In our multichannel pipette each piston hangs by its head in a moulded bar. If a head can lift when the stroke reverses, that channel's volume is wrong. Design a spring that holds four neighbouring heads down, with about 3 N on each. Seal drag is only 0.3 N a piston.

The heads are 7 mm across at 9 mm pitch. Their tops are flat to 6 mm diameter, with a bevel 0.35 mm high round the edge. The bar's roof is 1 mm above them. Two round pips, 18 mm apart and centred on the row, stand 0.25 mm down from the roof and are 1.3 mm across at their root. The chamber is 34.2 mm long at its narrowest, closed at the back and open in front. The spring goes in first, and the pistons then slide under it from the front.

It must keep its force through repeated steam cycles at 121 °C. There are two in a pipette, so 40,000 a year.

One strip serves four heads, because four loose springs would be slow to place in a chamber this low. It is stamped from 0.1 mm hard 301 stainless, which stays springy in steam, and is 34 mm long.

A narrow spine lies against the roof. Over each head two fingers, 3 mm wide, slope down at 25° and land about 2.8 mm either side of the piston's axis, with all but their corners on the flat. The pair presses evenly, so it doesn't tip the head. The shape drawn is the seated one. When free, the fingers are bent 7° further, which should give the 3 N; that is an estimate to be tested.

At 1.5 N a finger, with 2.06 mm of lever, the stress is 1.5 × 2.06 / (3 × 0.1² / 6) = 620 MPa, hence the spring temper. The bend radius of 0.5 mm is five thicknesses, so the hard strip doesn't crack. Two 1.5 mm eyes, between the fingers, drop over the pips and keep the clip in place while pistons slide in.

CAD program (build123d, mm):

```python
"""Spring clip. Drawn as it sits, pressed to the height clip_room: its spine lies under the bar's roof, and a pair of fingers presses on each of four piston heads."""

from math import cos, radians, sin
from build123d import *

pitch = 9
piston_head_d = 7
bar_depth = 10.2
clip_t, clip_room, clip_spine, clip_finger, clip_angle, clip_radius, clip_eye = 0.1, 1, 1.4, 3, 25, 0.5, 1.5
clip_len = 3 * pitch + piston_head_d
clip_leg = (clip_room - (clip_radius + clip_t) * (1 - cos(radians(clip_angle))) - clip_t * cos(radians(clip_angle))) / sin(radians(clip_angle))

middle = clip_radius + clip_t / 2
with BuildPart() as clip:
    with BuildSketch(Plane.YZ):
        with BuildLine():
            spine = Line((0, -clip_t / 2), (clip_spine / 2, -clip_t / 2))
            bend = JernArc(spine @ 1, spine % 1, middle, -clip_angle)
            PolarLine(bend @ 1, clip_leg, direction=bend % 1)
            mirror(about=Plane.YZ)
        trace(line_width=clip_t)
    extrude(amount=clip_len / 2, both=True)
    with BuildSketch():
        Rectangle(clip_len, clip_spine - 0.2)
        with GridLocations(pitch, 0, 4, 1):
            Rectangle(clip_finger, bar_depth)
    extrude(amount=-2 * clip_room, mode=Mode.INTERSECT)
    with BuildSketch(), GridLocations(2 * pitch, 0, 2, 1):  # two eyes sit on pips in the roof
        Rectangle(clip_finger, clip_finger)
    extrude(amount=-clip_t)
    with GridLocations(2 * pitch, 0, 2, 1):
        Hole(clip_eye / 2)

result = clip.part
```
